In a robot joint, a bundle of four wires comes up the centre and turns over to plugs on a circuit board. The joint twists the bundle, and that twist must not reach the plugs. Design the piece that holds the bundle above the board.

Datum: the joint's axis.

- Three hexagon posts with M3 threads, 5.5 mm across flats, stand on a 39 mm radius at 0°, 120° and 240°. They end 10 mm above the board, and three more posts screw in on top.
- A slit rubber grommet grips the bundle. It is made for an 8 mm hole in 1.5 mm sheet.
- The bundle is 4.4 mm thick. Its upper end parts into two pairs of wires, each with a plug too big for that hole.
- The board is 86 mm across. Its plugs face up and must be reached by hand.

The forces are only those of the wires. A board must be changeable without cutting them. 1,200 a year.

The grommet asks for 1.5 mm sheet with an 8 mm hole, and the plugs ask for open space round it. So the piece is a three-armed spider instead of a disc, laser cut flat from aluminium 5052-H32.

The hub is 16 mm across, which leaves 4 mm of metal round the hole. Three arms, 8 mm wide, run to the posts and end in 3.4 mm holes, clamped between the lower and upper posts. An 8 mm arm covers the 5.5 mm hexagon fully. Between the arms the board's plugs stay in reach. Fillets of 2 mm join arms and hub.

A 4.5 mm slot opens the hub at 180°, between two arms. With the grommet taken off, the 4.4 mm bundle slips out sideways, so its plugs never have to pass the hole and the board can be changed.

The part in CadQuery (millimetres):

```python
"""Large cable support."""

import math
import cadquery as cq

POST_ANGLES = (0, 120, 240)  # standoffs of board, cable support and cap
SUPPORT_T = 1.5
CLEAR = {3: 3.4}
post_r = 39

spider = cq.Workplane("XY").circle(8).extrude(SUPPORT_T)
for a in POST_ANGLES:
    arm = cq.Workplane("XY").center(post_r / 2, 0).slot2D(post_r + 8, 8).extrude(SUPPORT_T)
    spider = spider.union(arm.rotate((0, 0, 0), (0, 0, 1), a))
spider = spider.edges("|Z").filter(lambda e: math.hypot(e.Center().x, e.Center().y) < 9).fillet(2)

posts = [(post_r * math.cos(math.radians(a)), post_r * math.sin(math.radians(a))) for a in POST_ANGLES]
bores = (
    cq.Workplane("XY")
    .pushPoints(posts).circle(CLEAR[3] / 2).extrude(SUPPORT_T)
)
centre = cq.Workplane("XY").circle(8 / 2).extrude(SUPPORT_T)

# lets the wires out when the board is changed
slit = cq.Workplane("XY").box(9, 4.5, SUPPORT_T, centered=(False, True, False)).translate((-9, 0, 0))

result = spider.cut(bores).cut(centre).cut(slit)
```
